- Needed: the underside of a sheet-metal port on which a pluggable module slides.
- Measure from the board's face under the middle of the mouth: x rearward, y left, z up, in mm.
- The sliding face is at z 0.55. The board, at z 0, must not be touched.
- Right wall: 0.25 nickel silver, turned in as lips at z 0.30 to 0.55 with their edge at y -7.6. They span x 0 to 15.5, 19.5 to 24.5, 28.5 to 33.5 and 37.5 to 42.5. Board pins stand in the gaps.
- Left wall: y 9.375 to 9.625, open below z 0.8 at x 6.7 to 11.7 and 24 to 29. Lances 1.0 wide at x 9.2 and 26.5 stand 0.36 proud, tips up at z 3.18.
- Two contact clips grip the front edge back to x 6.85, with dimples at x 0.6, y ±4.3.
- A connector begins at x 43.6.
- 500,000 a year; -55 to +105 °C.

Only 0.30 mm lies between the lips and the board. A 0.25 mm sheet fits there with 0.05 to spare, so the floor is hard nickel silver like the wall it is welded to, made in a progressive die.

Four tongues step down by one thickness and lap the lips by 1.5 mm, for laser welding from below. Over the first 7.2 mm the floor butts against the lip instead, which keeps both faces flat for the clips. Two slots take the clips' dimples. Bays 4.0 mm wide clear the pins, and the plate ends at x 43.5, short of the connector.

On the left, two flaps 3.6 mm wide pass through the wall's openings and rise outside it to z 4.1. Their 1.2 mm windows drop over the lances, so the floor holds itself for welding. Each flap must spread 0.34 mm on the way. That is likely to leave a set, and the flaps may need pressing back.

The part in FreeCAD (millimetres):

```python
"""Floor. The floor ends short of the connector. Its flaps lock over the left wall's lances, and its tongues lie under the lips."""

from math import radians, tan
import FreeCAD as App
import Part
from FreeCAD import Vector

T, BEND_R = 0.25, 0.25
CORNER_R = 0.15
TAB_R = 0.5
RELIEF_W = 0.5
LAP_GAP = 0.02
PORT_W, PORT_H, HEIGHT = 18.75, 8.9, 9.7  # QSFP port, for a module of 18.35 x 8.5
DATUM = 47.6  # QSFP datum: the module's stop, in line with the connector's posts
WALL_Y = (PORT_W + T) / 2
ROOF_Z = HEIGHT - T / 2
FLOOR_Z, FLAP_Y = ROOF_Z - PORT_H - T, WALL_Y + T + LAP_GAP
FLOOR_L = 43.5
PIN_PITCH = 9.0
PINS_X = [DATUM - 30.1 + n * PIN_PITCH for n in range(4)]
PIN_BAY_W = 4.0
PIN_BAY_Y = -4.6
SEAM_Y, TONGUE_Y, TONGUE_X = -7.6, -9.1, 7.7
JOGGLE_Y, JOGGLE_ANGLE = SEAM_Y + 0.15, 30
TONGUES = [(TONGUE_X, PINS_X[0] - PIN_BAY_W / 2),  # from and to, along x
           *[(x + PIN_BAY_W / 2, x + PIN_PITCH - PIN_BAY_W / 2) for x in PINS_X[:3]]]
LOCK_WINDOW = 1.2
FLAPS_X = (9.2, 26.5)
FLAP_W = 3.6
FLOOR_LOCK_Z = 2.6
FLOOR_FLAP_Z = 4.1
FLOOR_NOTCH_X, FLOOR_NOTCH_L, FLOOR_NOTCH_Y = 17.4, 2.2, 8.7
CLIP_Y = 4.3
DIMPLE_X = 0.6
CLIP_SLOT_L = 1.2
CLIP_SLOT_W = 0.5

X, Y, Z = Vector(1, 0, 0), Vector(0, 1, 0), Vector(0, 0, 1)

step_y = JOGGLE_Y + T / tan(radians(JOGGLE_ANGLE))
root_y, far_y = step_y + RELIEF_W, PORT_W / 2 - LAP_GAP
top_z, bottom_z = FLOOR_Z + T / 2, FLOOR_Z - T / 2


def edges_along(shape, axis):
    """The straight edges of a shape that run along an axis."""
    return [e for e in shape.Edges
            if isinstance(e.Curve, Part.Line) and abs(e.Curve.Direction.dot(axis)) > 0.999]


def rounded_box(centre, size, axis):
    """A centred box with rounded corners about an axis."""
    box = Part.makeBox(size.x, size.y, size.z, centre - size * 0.5)
    return box.makeFillet(CORNER_R, edges_along(box, axis))


def cutout(x, y, length, width):
    """A cutter with rounded corners, centred on a point of the floor."""
    return rounded_box(Vector(x, y, FLOOR_Z), Vector(length, width, 2 * T), Z)


def extruded(points, start, length):
    """A profile of (y, z) points, extruded along x."""
    outline = [Vector(start, y, z) for y, z in points]
    return Part.Face(Part.makePolygon(outline + outline[:1])).extrude(X * length)


def clip_slot(x, y):
    """A cutter for a slot with round ends, long in y."""
    r, half = CLIP_SLOT_W / 2, (CLIP_SLOT_L - CLIP_SLOT_W) / 2
    a, b = Vector(x + r, y - half, 0), Vector(x + r, y + half, 0)
    c, d = Vector(x - r, y + half, 0), Vector(x - r, y - half, 0)
    outline = Part.Wire([
        Part.LineSegment(a, b).toShape(),
        Part.Arc(b, Vector(x, y + half + r, 0), c).toShape(),
        Part.LineSegment(c, d).toShape(),
        Part.Arc(d, Vector(x, y - half - r, 0), a).toShape(),
    ])
    return Part.Face(outline).extrude(Z * (FLOOR_Z + T))


def tongue(start, end):
    """A joggled tongue, one sheet lower at its tip than at its root."""
    mitre = T / 2 * tan(radians(JOGGLE_ANGLE / 2))
    solid = extruded([
        (root_y, top_z),
        (step_y - mitre, top_z),
        (JOGGLE_Y - mitre, top_z - T),
        (TONGUE_Y, top_z - T),
        (TONGUE_Y, bottom_z - T),
        (JOGGLE_Y + mitre, bottom_z - T),
        (step_y + mitre, bottom_z),
        (root_y, bottom_z),
    ], start, end - start)
    # outsides of the two bends, then their insides
    solid = solid.makeFillet(BEND_R + T, [
        e for e in edges_along(solid, X) if JOGGLE_Y < e.CenterOfMass.y < step_y])
    solid = solid.makeFillet(BEND_R, [
        e for e in edges_along(solid, X)
        if JOGGLE_Y - T < e.CenterOfMass.y < step_y + T
        and abs(e.CenterOfMass.z - bottom_z) < 0.01])
    return solid.makeFillet(CORNER_R, [
        e for e in edges_along(solid, Z) if abs(e.CenterOfMass.y - TONGUE_Y) < 0.01])


def flap(x):
    """A flap bent up from the floor, with a rounded tip."""
    inner_y, outer_y = FLAP_Y - T / 2, FLAP_Y + T / 2
    solid = extruded([
        (FLOOR_NOTCH_Y, bottom_z),
        (outer_y, bottom_z),
        (outer_y, FLOOR_FLAP_Z),
        (inner_y, FLOOR_FLAP_Z),
        (inner_y, top_z),
        (FLOOR_NOTCH_Y, top_z),
    ], x - FLAP_W / 2, FLAP_W)
    for corner, radius in ((Vector(x, outer_y, bottom_z), BEND_R + T),
                           (Vector(x, inner_y, top_z), BEND_R)):
        solid = solid.makeFillet(radius, [
            e for e in edges_along(solid, X) if (e.CenterOfMass - corner).Length < 0.01])
    return solid.makeFillet(TAB_R, [
        e for e in edges_along(solid, Y) if abs(e.CenterOfMass.z - FLOOR_FLAP_Z) < 0.01])


# under the clip it butts on the first lip
floor = Part.makeBox(FLOOR_L, far_y - SEAM_Y - LAP_GAP, T, Vector(0, SEAM_Y + LAP_GAP, bottom_z))
cutters = [
    cutout(TONGUE_X - RELIEF_W + FLOOR_L / 2, root_y - WALL_Y / 2, FLOOR_L, WALL_Y),
    *[cutout(x, PIN_BAY_Y - WALL_Y / 2, PIN_BAY_W, WALL_Y) for x in PINS_X],
    cutout(FLOOR_NOTCH_X, FLOOR_NOTCH_Y + WALL_Y / 2, FLOOR_NOTCH_L, WALL_Y),
    *[cutout(x, FLOOR_NOTCH_Y + WALL_Y / 2, FLAP_W + 2 * RELIEF_W, WALL_Y) for x in FLAPS_X],
]
clip_slots = [clip_slot(DIMPLE_X, -CLIP_Y), clip_slot(DIMPLE_X, CLIP_Y)]
for cutter in cutters + clip_slots:
    floor = floor.cut(cutter)

floor = floor.multiFuse([tongue(start, end) for start, end in TONGUES] + [flap(x) for x in FLAPS_X])

for x in FLAPS_X:
    lock_window = rounded_box(Vector(x, FLAP_Y, FLOOR_LOCK_Z), Vector(LOCK_WINDOW, 2 * T, LOCK_WINDOW), Y)
    floor = floor.cut(lock_window)

result = floor.removeSplitter()
Part.show(result)
```
